- One of two upright plates that hold a tilting camera between them in a quadcopter's nose.
- Datum: x forward from the body centre, y from the inner face of the battery-side plate. The belly plate's inner face is at y = 24.
- Both main plates are 2 mm thick, with slots of 4.25 × 2.25 mm at x = 26.7 and 45.7. Screws on nearby posts pull them together.
- Camera: 19 or 20 mm square, 13 mm deep, M2 side screws at mid-depth. It tilts 0 to 45° toward the battery side and is held by screw friction. Some shallower cameras sit further forward, or have a second side screw.
- The lens, 15 mm across, leaves through a notch in the battery-side plate, whose edge at the inner face is at x = 42.6.
- Room: from x = 18.5 to the posts' faces at x = 51.5.
- Outdoors; light.
- 600 a year.

The main plates are already pulled together by screws, so this plate needs none of its own. It is routed from 2 mm phenolic laminate, which enters the 2.25 mm slots with play. Four tabs, 4 mm wide and 1.9 mm long, locate it and stay below the outer faces. The shoulders are 24.08 mm apart, so closing the 24 mm gap nips them. Reliefs of 1.6 mm beside the tabs let the shoulders seat in spite of the cutter's radius.

The pivot hole is at mid-height, because a 20 mm body 13 mm deep sweeps √(10² + 6.5²) = 11.9 mm and has 12 mm each way. At x = 41.5 the 15 mm lens, tilted to 45°, crosses the inner face of the battery-side plate at x = 42.9, just inside its notch.

A straight slot with 2.4 mm of travel takes shallower cameras further forward, and a curved one takes a second screw. The curve sweeps only 22°, so for more tilt, up to 45°, the second screw is left out and the first holds alone. The plate ends at x = 50.6, 0.9 mm from the post. Openings at the rear, top and bottom save mass.

The model, in build123d:

```python
"""Camera plate."""

from build123d import *

PLATE_T = 2
STANDOFF_L = 24
LEAD_IN = 0.3
M2_CLEAR = 2.2
CAMERA_NIP = 0.08  # the shoulders stand proud of the standoffs, so the standoff screws clamp the plates
CAMERA_H = STANDOFF_L + CAMERA_NIP
TABS_X = (26.7, 45.7)  # alike in both main plates
TAB_W = 4
TAB_L = 1.9
TAB_RELIEF_D = 1.6  # lets the shoulders seat beside a routed tab
CAMERA_PIVOT = (41.5, CAMERA_H / 2)
CAMERA_SLOT = (45.4, 10.9)  # sets a 19 mm camera with a front of 5 or less further forward
CAMERA_SLOT_W = 2.6
CAMERA_TRAVEL = 2.4
TILT_R = 6.8  # curved slot, for a camera with a second side screw
TILT_SWEEP = 22
CAMERA_REAR, CAMERA_FRONT = 21.4, 50.6
ARCH_REAR, ARCH_FRONT = TABS_X[0] + TAB_W / 2, TABS_X[1] - TAB_W / 2  # flush with the battery-side tabs, at y = 0
CAMERA_OUTLINE = [
    (CAMERA_REAR, 0, 0), (ARCH_REAR, 0, 0), (ARCH_REAR, 4.1, 1.5), (33, 6.5, 2), (39.4, 6.5, 2),
    (ARCH_FRONT, 4.1, 1.5), (ARCH_FRONT, 0, 0),  # front foot
    (CAMERA_FRONT, 0, 0), (CAMERA_FRONT, CAMERA_H, 0),
    (38.5, CAMERA_H, 0), (38.5, 19.8, 2), (35, 17.2, 2), (31.5, 19.8, 2), (31.5, CAMERA_H, 0),
    (CAMERA_REAR, CAMERA_H, 0), (CAMERA_REAR, 19.3, 1),
    (32, 12.4, 3),  # root of the notch
    (CAMERA_REAR, 5.5, 1),
]


def profile(corners):
    """A sketch through corners, each rounded by its own radius."""
    turn = sum(a[0] * b[1] - b[0] * a[1] for a, b in zip(corners, corners[1:] + corners[:1]))
    with BuildSketch() as sketch:
        Polygon(*[c[:2] for c in (corners if turn > 0 else corners[::-1])], align=None)
        for x, y, radius in corners:
            if radius:
                fillet(sketch.vertices().sort_by_distance((x, y, 0))[0], radius)
    return sketch.sketch


def camera_slots():
    x, y = CAMERA_SLOT
    with BuildSketch() as sketch:
        with Locations((x + CAMERA_TRAVEL / 2, y)):
            SlotCenterToCenter(CAMERA_TRAVEL, CAMERA_SLOT_W)
        with BuildLine(mode=Mode.PRIVATE) as path:
            CenterArc(CAMERA_SLOT, TILT_R, 90 - TILT_SWEEP, TILT_SWEEP)
        SlotArc(path.edge(), CAMERA_SLOT_W)
    return sketch.sketch


def camera_blank():
    """The camera plate's outline with square tabs."""
    with BuildSketch() as sketch:
        add(profile(CAMERA_OUTLINE))
        with Locations(*[(x, y) for x in TABS_X for y in (-TAB_L / 2, CAMERA_H + TAB_L / 2)]):
            Rectangle(TAB_W, TAB_L)
    return sketch.sketch


def camera_outline():
    """The same with a relief between each tab and its shoulders, and a lead-in at its tip."""
    beside = (TAB_W + TAB_RELIEF_D) / 2
    with BuildSketch() as sketch:
        add(camera_blank())
        with Locations((TABS_X[0] - beside, 0), (TABS_X[1] + beside, 0), *[(x + side * beside, CAMERA_H) for x in TABS_X for side in (1, -1)]):
            Circle(TAB_RELIEF_D / 2, mode=Mode.SUBTRACT)
        levels = sketch.vertices().group_by(Axis.Y)
        chamfer(levels[0] + levels[-1], LEAD_IN)
    return sketch.sketch


with BuildPart() as plate:
    extrude(camera_outline(), PLATE_T)
    extrude(camera_slots(), PLATE_T, mode=Mode.SUBTRACT)
    with Locations(CAMERA_PIVOT):
        Hole(M2_CLEAR / 2)

result = plate.part
```
